The note D6, 1,174.7 Hz, on a thumb piano: one springy tongue, 20,000 a year. Twenty other notes differ only in pitch, and the tooling budget covers the whole set, not each note.

From the axis of the Ø3 rod on which it rests:
- a rear support with a crown of R12, centred 43 mm headward and 15 mm lower;
- a fixed edge that holds it down, 22.75 mm headward and 0.7 mm lower, in a window 4.3 mm wide;
- the end of the box, 60 mm headward.

Its own spring must clamp it with 30 to 60 N, by friction alone. It is tapped up to 3 mm either way to tune it, and its rear end must stay supported. It goes in rear end first. A thumbnail plucks the front end, at worst with 8 N. Expect sweat.

Thickness sets both the clamp and the pitch. Flat wire of 4 × 1.1 is bowed 0.93 mm by the fixed edge and presses with 48 N; 1.2 mm would give nearly 70. The bow stresses it to about 680 MPa, so I buy spring wire already hardened to 45 HRC.

For this pitch the length in front of the rod is 882·√(1.1/1174.7) − 3.9 = 23.1 mm, an estimate that tuning corrects. The rear length is 54 mm, 11 past the support's contact, enough for 3 mm of shift.

The last 7 mm bends down 25° to offer the thumbnail a smooth slope. Its inner radius of 6 is over five thicknesses, which hard wire can take. Both ends are half-round, so the rear one slides in easily.

The wire is bought with edges of R0.4. It is cropped, bent, tumbled to round the cut ends alike, nickel plated against sweat, and baked to drive out hydrogen. Nothing but the cropped length depends on the note.

CAD program (CadQuery, mm):

```python
"""Tine D6. As it sits: the underside leaves the rod at the origin, and the tip points along x."""

import cadquery as cq
from math import cos, degrees, radians, sin, sqrt

TINE_W = 4
TINE_EDGE_R = 0.4
TINE_T = 1.1  # hardened and tempered to 45 HRC as bought
TAIL = 54  # from the rod to the tail's end
TIP, TIP_R, TIP_ANGLE = 7, 6, 25  # the straight end beyond the knee, and the knee
BOW_R = 250
STEEL_K, ROD_GIVE = 882, 3.9  # the steel's ring, and the length that the flexing span behind the rod adds
BOW = degrees((TAIL - TINE_W / 2) / (BOW_R - TINE_T / 2))


def hertz(note):
    semitones = "C D EF G A B".index(note[0]) - 9 + 12 * (int(note[1]) - 4)
    return 440 * 2 ** (semitones / 12)


def free_length(note):
    """From the rod to the tip; it sets the pitch."""
    return round(STEEL_K * sqrt(TINE_T / hertz(note)) - ROD_GIVE, 1)


def knee(note):
    """From the rod to where the tip starts to bend down."""
    return free_length(note) - TIP - radians(TIP_ANGLE) * (TIP_R + TINE_T / 2)


def on_bow(r, angle):
    """The x and z of a point on the bow, at r from its centre."""
    a = radians(angle)
    return -r * sin(a), BOW_R - r * cos(a)


def on_bend(r, angle, beyond=0):
    """The x and z of a point on the bend, at r from its centre, or straight on beyond it."""
    a = radians(angle)
    return knee(note) + r * sin(a) + beyond * cos(a), -TIP_R + r * cos(a) - beyond * sin(a)


def round_end(point, direction):
    """Half a disc that rounds off the end at the point."""
    (x, z), (dx, dz) = point, direction
    plane = cq.Plane(origin=(x, 0, z), xDir=(dx, 0, dz), normal=(-dz, 0, dx))
    return (
        cq.Workplane(plane)
        .moveTo(0, -TINE_W / 2)
        .threePointArc((TINE_W / 2, 0), (0, TINE_W / 2))
        .close()
        .extrude(TINE_T / 2, both=True)
    )


note = "D6"
straight = TIP - TINE_W / 2

blade = (
    cq.Workplane("XZ")
    .moveTo(*on_bow(BOW_R, BOW))
    .threePointArc(on_bow(BOW_R, BOW / 2), (0, 0))
    .lineTo(knee(note), 0)
    .threePointArc(on_bend(TIP_R, TIP_ANGLE / 2), on_bend(TIP_R, TIP_ANGLE))
    .lineTo(*on_bend(TIP_R, TIP_ANGLE, straight))
    .lineTo(*on_bend(TIP_R + TINE_T, TIP_ANGLE, straight))
    .lineTo(*on_bend(TIP_R + TINE_T, TIP_ANGLE))
    .threePointArc(on_bend(TIP_R + TINE_T, TIP_ANGLE / 2), (knee(note), TINE_T))
    .lineTo(0, TINE_T)
    .threePointArc(on_bow(BOW_R - TINE_T, BOW / 2), on_bow(BOW_R - TINE_T, BOW))
    .close()
    .extrude(TINE_W / 2, both=True)
)

bow_end = round_end(
    on_bow(BOW_R - TINE_T / 2, BOW),
    (-cos(radians(BOW)), sin(radians(BOW))),
)
tip_end = round_end(
    on_bend(TIP_R + TINE_T / 2, TIP_ANGLE, straight),
    (cos(radians(TIP_ANGLE)), -sin(radians(TIP_ANGLE))),
)

result = (
    blade.union(bow_end)
    .union(tip_end)
    .edges("not |Y")
    .filter(lambda edge: edge.Length() > TINE_W / 2)
    .fillet(TINE_EDGE_R)
)
```
